- Fixed axle for an idler gear in a film-stretching drive.
- Datum: top face of the 8 mm aluminium plate it stands on. The plate has an 11.5 mm hole, and an M8 screw with a 24 mm washer comes from below.
- The gear turns on two 6003 bearings (17 bore, 10 wide each) side by side. The lower one starts 18 up.
- An M6 screw with a 25 mm washer keeps the bearings on.
- A cover lies 53 up.
- Load: 2 kN sideways at peak, 30 up. The gear's centre must stay put, as it meshes on two sides.
- Greased, dusty. 300 a year.

Two kilonewtons 30 mm above a plate try to tilt the stub with 60 N m. A broad foot resists that. The flange is 30 mm across, so the M8 screw must hold 60/0.015 = 4 kN to keep it from tipping over its rim. For the gear's centre to stay put, no edge of the foot may lift at all. On a 30 mm face with an 11.5 mm hole the lever for that is (30² + 11.5²)/(8 x 30) = 4.3 mm, so it takes 60/0.0043 = 14 kN. An 8.8 screw clamps about 17 kN at 25 N m, but even with a torque wrench that can come out a quarter lower, at 13 kN, and the edge would lift. So the screw must be a 10.9, tightened with a torque wrench to 35 N m: that clamps about 24 kN, and 18 kN when it comes out a quarter lower.

Below the flange a spigot of 11.45 mm finds the plate's hole. It is 7 long in an 8 mm plate, so the washer clamps the plate and not the spigot.

Above, a collar of 22 mm touches only the lower bearing's inner ring. The seat is 16.98, a sliding fit, and 0.2 longer than the two bearings, so the end washer doesn't squeeze them. At the seat's foot the bending is 24 N m on solid 17 mm: 50 MPa.

Everything is round about one axis, so it is turned from free-cutting bar and tapped at both ends. The two threads stop short of each other, and the loaded section stays solid.

CAD program (build123d, mm):

```python
"""Gear stub. The datum, the plate's top face, lies at z = 597 (TOP_FACE)."""

from build123d import *

DOWN = (Align.CENTER, Align.CENTER, Align.MAX)
X, Y, Z = Vector(1, 0, 0), Vector(0, 1, 0), Vector(0, 0, 1)


def on(x, y, z, way=Z, across=None):
    """The place at a point, with its z axis along way."""
    return Location(Plane((x, y, z), x_dir=across or (Y if abs(Vector(way).X) > 0.9 else X - way * X.dot(way)), z_dir=way))


PITCH = {3: 0.5, 4: 0.7, 5: 0.8, 6: 1, 8: 1.25, 10: 1.5}
TAP_DRILL = {3: 2.5, 4: 3.3, 5: 4.2, 6: 5, 8: 6.8, 10: 8.5}
BEARINGS = {6003: (17, 35, 10, 22.8), 6205: (25, 52, 15, 33.6), 6900: (10, 22, 6, 13.8)}  # bore, outside, width, inner ring
TOP_Z = 589
TOP_T = 8
TOP_FACE = TOP_Z + TOP_T
GEAR_Z = 609
GEAR_HUB = 6
STUB_SPIGOT = 11.5


def drill(d, depth, *places):
    """Holes that go in against each place's z axis."""
    with Locations(*places):
        Cylinder(d / 2, depth, align=DOWN, mode=Mode.SUBTRACT)


def shape(*corners, mode=Mode.ADD):
    """A face through corners (x, y) or (x, y, radius)."""
    face = Face(Wire.make_polygon([c[:2] for c in corners]))
    for x, y, radius in (c for c in corners if len(c) == 3):
        face = face.fillet_2d(radius, [face.vertices().sort_by_distance((x, y, 0))[0]])
    add(face if face.normal_at().Z > 0 else -face, mode=mode)


def spin(*profile, mode=Mode.ADD):
    """Revolves a half section of (diameter, z) or (diameter, z, radius) about Z."""
    with BuildSketch(Plane.XZ) as section:
        shape(*[(p[0] / 2, *p[1:]) for p in profile])
    revolve(section.sketch, axis=Axis.Z, mode=mode)


def tapped(d, depth, place):
    """A blind hole: thread to depth, and the tap drill 3 pitches further."""
    drill(d, depth, place)
    drill(TAP_DRILL[d], depth + 3 * PITCH[d], place)


STUB_TOP = GEAR_Z + GEAR_HUB + 2 * BEARINGS[6003][2] + 0.2

spigot, seat, end = STUB_SPIGOT - 0.05, GEAR_Z + GEAR_HUB, STUB_TOP
with BuildPart() as stub:
    spin((0, TOP_Z + 1), (spigot - 1, TOP_Z + 1), (spigot, TOP_Z + 1.5), (spigot, TOP_FACE), (30, TOP_FACE), (30, seat - 4), (22, seat - 4), (22, seat), (16.98, seat), (16.98, end - 0.5), (16, end), (0, end))
    tapped(8, 16, on(0, 0, TOP_Z + 1, -Z))
    tapped(6, 13, Pos(0, 0, end))

result = stub.part
```
